A belt drive on the left side of a welding robot's elbow needs a guard against fingers, dust and spatter; 1,000 a year.

The drive stands on a flat milled pad. Positions (forward, up) count from the large pulley's axis, heights from the pad.
- Pad edge: tangents round circles of radius 33.3 mm at (0, −1), 26.3 at (−28, −102), and 20.3 at (−34, −134) and (7, −134).
- Two M4 threads in the pad: (−39, −84) and (18, −58).
- Large pulley: 43.4 mm across, top at 30 mm. Under it lies a round flange 56 mm across and 3 mm high.
- Small pulley: axis at (−21, −118), top at 30 mm.
- The belt joins the pulleys, on pitch radii of 20 and 9.5 mm.
- Motor plate round the small pulley: from (−42, −140) to (19, −96), 11 mm high with its screws.

The pad nearly decides the outline, so the rim follows it 0.3 mm inside the edge. The tightest neighbour is the 56 mm flange, which clears the inner wall by 1.4 mm.

Over the pulleys, 3.5 mm of air and a 2.5 mm roof make the cover 36 mm high. The walls are 2.5 mm too and lean 1.5°, so it leaves the mould straight. The outer edge is rounded by 8 mm.

Both threads lie inside the outline, beside the belt. Each screw therefore sits at the bottom of a well, on a 3 mm floor close to the pad, and a short M4 screw is enough. The wells are hollow posts; the nearer one passes the belt at about 4 mm.

PC-ABS of grade V0 resists burning where spatter lands. The cover is moulded in one shot through an edge gate on the lower rim.

The model, in build123d:

```python
"""Roll cover. x runs forward, z up and y out from the pad, which lies at y = 80; the large pulley's axis is at x = 100, z = 230."""

import math
from itertools import groupby
from build123d import *

X, Y, Z = Vector(1, 0, 0), Vector(0, 1, 0), Vector(0, 0, 1)


def tan(angle):
    return math.tan(math.radians(angle))


LEAD = 0.5  # lead-in chamfer
PITCH = {3: 0.5, 4: 0.7, 5: 0.8, 6: 1, 8: 1.25, 10: 1.5, 12: 1.75}
CORE = {3: 2.5, 4: 3.3, 5: 4.2, 6: 5, 8: 6.8, 10: 8.5, 12: 10.2}
CLEAR = {3: 3.4, 4: 4.5, 5: 5.5, 6: 6.6, 8: 9, 10: 11}
DOWEL_SLACK = 0.5  # each way, along a dowel's slot
COVER_WALL = 3
ROLL_PAD_Y = 80
ROLL_COVER = [(66, 96, 20), (107, 96, 20), (100, 229, 33), (72, 128, 26)]
ROLL_COVER_Y, ROLL_COVER_SCREWS = 116, [(61, 146), (118, 172)]


def at(way, level, a=0, b=0, turn=0):
    """A place that looks along way, at level on that axis and at (a, b) on the other two."""
    origin = (level, a, b) if way.X else (a, level, b) if way.Y else (a, b, level)
    return Location(Plane(origin, x_dir=Y if way.X else X, z_dir=way)) * Rot(0, 0, turn)


def spots(way, level, points):
    return [at(way, level, *point[:2]) for point in points]


def sketch_plane(axis, level):
    return Plane.YZ.offset(level) if axis.X else Plane.XZ.offset(-level) if axis.Y else Plane.XY.offset(level)


def corners(points):
    """The circles that round the corners (a, b, radius) of an anticlockwise polygon."""
    circles = []
    for before, (a, b, radius), after in zip(points[-1:] + points, points, points[1:] + points[:1]):
        corner = Vector(a, b)
        back, on = (Vector(*before[:2]) - corner).normalized(), (Vector(*after[:2]) - corner).normalized()
        centre = corner + (back + on) * (radius / abs(on.cross(back).Z))
        circles.append((centre.X, centre.Y, math.copysign(radius, on.cross(back).Z)))
    return circles


def oblong(a0, a1, b0, b1, radius=0):
    return corners([(a0, b0, radius), (a1, b0, radius), (a1, b1, radius), (a0, b1, radius)])


def outline(circles, inset=0):
    """A sketch of tangents and arcs, anticlockwise round circles (a, b, radius); a negative radius is a hollow."""
    rounds = [(Vector(a, b), radius - inset) for a, b, radius in circles]
    with BuildSketch() as sketch:
        if len(rounds) == 1:
            with Locations(rounds[0][0]):
                Circle(rounds[0][1])
        else:
            pairs = list(zip(rounds, rounds[1:] + rounds[:1]))
            normals = [(q - p).normalized().rotate(Axis.Z, -math.degrees(math.acos((r - s) / (q - p).length))) for (p, r), (q, s) in pairs]
            with BuildLine():
                for ((p, r), (q, s)), normal, following in zip(pairs, normals, normals[1:] + normals[:1]):
                    Line(p + normal * r, q + normal * s)
                    if s:
                        TangentArc(q + normal * s, q + following * s, tangent=Z.cross(normal))
            make_face()
    return sketch.sketch


def slab(circles, axis, start, end, draft=0, edge=0, inset=0):
    """An outline drawn out along an axis; it narrows by draft, and edge rounds its far end."""
    with BuildPart() as solid:
        foot, top = sketch_plane(axis, start), sketch_plane(axis, end)
        if draft:
            loft([foot * outline(circles, inset), top * outline(circles, inset + abs(end - start) * tan(draft))], ruled=True)
        else:
            extrude(foot * outline(circles, inset), end - start, dir=axis)
        if edge:
            fillet(solid.edges().group_by(Axis((0, 0, 0), axis * (end - start)))[-1], edge)
    return solid.part


def spun(profile, place=Location()):
    """A solid of revolution about the z of place, from points (diameter, z) or (diameter, z, corner radius)."""
    points = [(p[0] / 2, p[1], p[2] if len(p) > 2 else 0) for p in profile]
    if sum(p[0] * q[1] - p[1] * q[0] for p, q in zip(points, points[1:] + points[:1])) < 0:
        points.reverse()
    with BuildPart() as solid:
        revolve(place * (Plane.XZ * outline(corners(points))), Axis(place))
    return solid.part


def rod(d, start, end, place=Location(), bore=0):
    return spun([(bore, start), (d, start), (d, end), (bore, end)], place)


def cut_away(*solids):
    add(list(solids), mode=Mode.SUBTRACT)


POCKET_R = 10


def drill_depth(cut):
    """A blind thread's core hole runs on for the tap's lead."""
    return cut.depth + (0 if cut.through else 2.5 * PITCH[cut.size])


def cutter(cut):
    d, depth = cut.size, cut.depth
    if isinstance(d, tuple):
        return slab(oblong(-d[0] / 2, d[0] / 2, -d[1] / 2, d[1] / 2, POCKET_R), Z, 0, -depth)
    if cut.kind == "slit":  # from its root, along x and out of the piece
        return slab(oblong(0, d, -d / 2, d / 2), Z, 0, -depth)
    if cut.kind == "slot":
        return slab([(x, 0, d / 2) for x in (-DOWEL_SLACK, DOWEL_SLACK)], Z, 0, -depth)
    if cut.kind == "seat":
        return spun([(0, 0), (d + 2 * LEAD, 0), (d, -LEAD), (d, -depth), (0, -depth)])
    if cut.kind == "drill" and not cut.through:
        return spun([(0, 0), (d, 0), (d, -depth), (0, -depth - 0.3 * d)])
    if cut.kind == "tap" and not cut.through:
        return spun([(0, 0.02), (d, 0.02), (d, -depth), (CORE[d], -depth), (CORE[d], -drill_depth(cut)), (0, -drill_depth(cut) - CORE[d] / 2 * tan(20))])
    return rod(d, 0, -depth)


def machine(cuts):
    """Cuts the features from the part that is being built, side by side."""
    for _, batch in groupby(cuts, lambda cut: cut.places[0].z_axis.direction):
        cut_away(*[place * tool for cut in batch for tool in [cutter(cut)] for place in cut.places])


def roll_cover_outside():
    with BuildPart() as solid:
        add(slab(ROLL_COVER, Y, ROLL_PAD_Y, ROLL_COVER_Y, 1.5, 8))
        cut_away(*[spun([(0, 0), (CLEAR[4], 0), (CLEAR[4] + 0.1, COVER_WALL), (9, COVER_WALL), (10.5, 40), (0, 40)], place) for place in spots(Y, ROLL_PAD_Y, ROLL_COVER_SCREWS)])
    return solid.part


def roll_cover_inside():
    with BuildPart() as room:
        add(slab(ROLL_COVER, Y, ROLL_PAD_Y, ROLL_COVER_Y - 2.5, 1.5, 5.5, inset=2.5))
        cut_away(*[spun([(0, 0), (12.5, 0), (14, 40), (0, 40)], place) for place in spots(Y, ROLL_PAD_Y, ROLL_COVER_SCREWS)])
    return room.part


blank = roll_cover_outside()
cores = [roll_cover_inside()]
cuts = []

with BuildPart() as piece:
    add(blank)
    if cores:
        cut_away(*cores)
    machine(cuts)

result = piece.part
```
